We need a stiffener for the root of an animated figure's neck, one on each side, 80 a year.

The neck beam is a 31.75 mm square tube that rises forward at 35° from the flat front face of a steel hub. The hub is 38.1 mm square and centred on the beam, so its sides stand 3.2 mm proud of the beam's sides. Nothing may project beyond the hub's sides. From the point where the beam's middle meets the hub, the hub's face reaches 52 mm up and 59 mm down.

A visitor's pull on the snout, with the weight of head and neck, bends this joint with 211 N m in the vertical plane. The beam's own weld is only 39 mm tall, and its corners are where we fear a crack. Keep the stress under 141 MPa.

The 3.2 mm step beside the beam decides the thickness. A flat piece of 3.04 mm mild steel plate lies on the beam's side, butts against the hub's face and stays just inside the hub's side. It is laser-cut, with no bend.

At the hub it is drawn 96 mm tall, 48 mm up and down from the beam's middle. Rounding the corners takes 1.7 mm off the top of that edge and 5.6 mm off the bottom, where the corner is sharp, so 88.7 mm meets the hub. This leaves 6 mm of hub above and 17 mm below for the weld. Over 88.7 mm, two plates have 2 x 3.04 x 88.7² / 6 = 7,970 mm³. They could carry the whole 211 N m at 26 MPa, so the beam's short weld is relieved.

The plate reaches 66 mm forward, follows the beam's 35° and narrows to 28 mm. The sloping beam measures 39 mm upright there, so 5 mm of its side stays free above and below the end for a bead. Corners are rounded to 2 mm.

The model, in OpenSCAD:

```openscad
// Neck gusset. Lies on the side of the neck's beam; the origin is where the beam's middle meets the hub.
// Drawn lying flat: on the figure y points up and -x forward, and z runs through the thickness.

$fn = 96;

NECK_SLOPE = 35;
NECK_TUBE = [31.75, 31.75, 2];
THIN = 3.04;
NECK_GUSSET = [66, 96];

module rounded_polygon(corners, radius) {
    offset(r = radius)
        offset(delta = -radius)
            polygon(corners);
}

reach = NECK_GUSSET[0];
height = NECK_GUSSET[1];
rise = reach * tan(NECK_SLOPE);
half = NECK_TUBE[1] / 2 - 2;

linear_extrude(height = THIN)
    rounded_polygon([
        [0, -height / 2],
        [0, height / 2],
        [-reach, rise + half],
        [-reach, rise - half]
    ], 2);
```
